Once a microscope's condenser is set to height, this part locks it, by pressing sideways on a rib of the sliding carrier.

Distances run outward from the rib's face, along the screw's axis.
- Thread: an aluminium ear, tapped M4 right through, from 16.5 to 21.5 mm.
- From 6 to 16 mm a guide rail lies beside the screw, 2.5 mm from its axis.
- Beyond the ear, a screw head hangs 5.1 mm above the level of the axis.
- When the stage moves, its control passes across at 39.5 mm. The locking part must stay clear of it.
- Half a turn must free the carrier.
- It is worked by fingers, or by a screwdriver where they cannot reach well.
- It meets drips and is wiped with 70% ethanol.
- One per microscope, 5,000 a year.

The rib lies 16.5 mm behind the only thread, so the screw needs a long nose. I turn it from brass, which cuts quickly and does not rust, and plate it with nickel.

The nose is a plain pin of 3 mm, 14 mm long. It passes the guide rail with 1 mm to spare; the first 2 mm of the thread also lie beside the rail, and clear it by 0.5 mm. The nose is also thinner than the core of the M4 thread, so it slides straight through the ear, and only the threaded length has to be screwed in.

The thread runs from 14 to 22.8 mm and fills the ear with some reserve at both ends. The head starts at 24 mm, 2.5 mm outside the ear, so the tip always presses before the head can touch. Half a turn draws the tip back 0.35 mm.

The head is 6 mm thick, which keeps it 2.1 mm below the level of the screw head above. It ends at 34 mm, 5.5 mm short of the passing control. Its knurl is for fingers, and a slot 1 mm wide and deep takes the screwdriver.

CAD program (FreeCAD, mm):

```python
"""Lock screw."""

from math import pi

import FreeCAD as App
import Part
from FreeCAD import Vector

DRIVER_SLOT = 1
# (diameter, z)
LOCK_SCREW = [(2.6, 0), (3, 0.2), (3, 14), (4, 14.5), (4, 22.8), (3, 22.8), (3, 24), (5.5, 24), (6, 24.3), (6, 33.7), (5.5, 34)]
# diameter, z0, z1
KNURL = (6, 24.3, 33.7)

z = LOCK_SCREW[-1][1]

# turned body
points = [Vector(d / 2, 0, h) for d, h in LOCK_SCREW]
points += [Vector(0, 0, z), Vector(0, 0, LOCK_SCREW[0][1]), points[0]]
profile = Part.Face(Part.makePolygon(points))
body = profile.revolve(Vector(0, 0, 0), Vector(0, 0, 1), 360)

# knurl: square grooves, corner inwards
d, z0, z1 = KNURL
r, bottom = d / 2, z0 - 0.3
square = Part.makePolygon([
    Vector(r + 0.3, 0, bottom),
    Vector(r, 0.3, bottom),
    Vector(r - 0.3, 0, bottom),
    Vector(r, -0.3, bottom),
    Vector(r + 0.3, 0, bottom),
])
groove = Part.Face(square).extrude(Vector(0, 0, z1 - z0 + 0.6))
count = min(round(pi * d), 120)
grooves = [groove.rotated(Vector(0, 0, 0), Vector(0, 0, 1), i * 360 / count) for i in range(count)]
body = body.cut(grooves)

# driver slot
slot = Part.makeBox(20, DRIVER_SLOT, 2 * DRIVER_SLOT, Vector(-10, -DRIVER_SLOT / 2, z - DRIVER_SLOT))

result = body.cut(slot).removeSplitter()
Part.show(result)
```
